In an oil damper, a plate with a shallow swirl chamber in its top face throttles the flow. This part closes that face. Datum: the damper's axis; x, y in mm.

- It lies in a 27 mm bore between the plate and a cylinder 22 mm in bore, which clamps it.
- A 6 mm valve sleeve slides through the centre. The plate's O-ring groove round it is 7.7 mm across and must be covered.
- Swirl chamber: 6 mm across at (0, 9.4). Its slot, 1.2 wide, starts at (-7, 7.05) and must be fed from above.
- Other plate holes to keep open: 3 mm at radius 9.4, at 6.4° and 34.4°; 2.5 mm at (0, -9.4); a 1 mm valve seat at (9.5, -4).
- Dowel: 2 mm at radius 11.3, 215°.
- Pressure: up to 385 bar.
- 400 a year.

A flat disc does it, turned on both faces so that it seals the chamber metal to metal, with the holes drilled in a jig. Brass C360 cuts cleanly and leaves little burr at such small holes.

The thickness is 2 mm. If the full 385 bar stood on it over the 6 mm chamber, with nothing below, bending would reach 1.24 × 38.5 × 3² / 2² = 107 MPa.

The centre bore is 6.2 mm. It clears the sleeve, and still covers the O-ring groove by 0.75 mm all round.

The slot is fed by a 1.5 mm hole, wider than the slot, so that the throttling stays in the plate. For the same reason the hole over the 1 mm valve seat is 2 mm. The return and 2.5 mm holes repeat the plate's sizes. A 2.1 mm hole takes the dowel, which keeps them all in line.

The model, in CadQuery:

```python
"""Vortex lid."""

from math import atan2, cos, degrees, radians, sin
import cadquery as cq

PLAY = 0.04  # running fit, off the shaft
SMALL_EDGE = 0.3
CYLINDER_OD = 27
LID_T = 2
PORT_D = 2.5
INNER_PORTS = 9.4
VORTEX_D = 6
VORTEX_SLOT = 1.2
VORTEX_INLET = 7
RETURN_ANGLE = 14
DOWEL_R = 11.3
DOWEL_ANGLE = 215
LID_BORE, LID_INLET, DOWEL_WAY = 6.2, 1.5, 2.1
RETURN_Y = 3.5
BALL_X = 9.4
SAFETY_AT = (9.5, -4)
SAFETY_INLET = 2
RETURN_D = 3
VORTEX_SLOT_Y = INNER_PORTS - (VORTEX_D - VORTEX_SLOT) / 2 + 0.05
BALL_ANGLE = degrees(atan2(RETURN_Y, BALL_X))
SIDES = (-1, 1)


def polar(radius, angle):
    return radius * cos(radians(angle)), radius * sin(radians(angle))


def valve_disc(thickness, bore):
    """The disc with its centre bore and the holes that it shares with the plate: two 3 mm return holes, the 2.5 mm hole and the dowel's."""
    return (
        cq.Workplane("XY")
        .circle(CYLINDER_OD / 2 - PLAY)
        .extrude(thickness)
        .edges("%CIRCLE")
        .chamfer(SMALL_EDGE)
        .faces(">Z")
        .workplane(origin=(0, 0, 0))
        .hole(bore)
        .pushPoints([polar(INNER_PORTS, BALL_ANGLE + side * RETURN_ANGLE) for side in SIDES])
        .hole(RETURN_D)
        .pushPoints([(0, -INNER_PORTS)])
        .hole(PORT_D)
        .pushPoints([polar(DOWEL_R, DOWEL_ANGLE)])
        .hole(DOWEL_WAY)
    )


lid = (
    valve_disc(LID_T, LID_BORE)
    .pushPoints([(-VORTEX_INLET, VORTEX_SLOT_Y)])
    .hole(LID_INLET)
    .pushPoints([SAFETY_AT])
    .hole(SAFETY_INLET)
)

result = lid
```
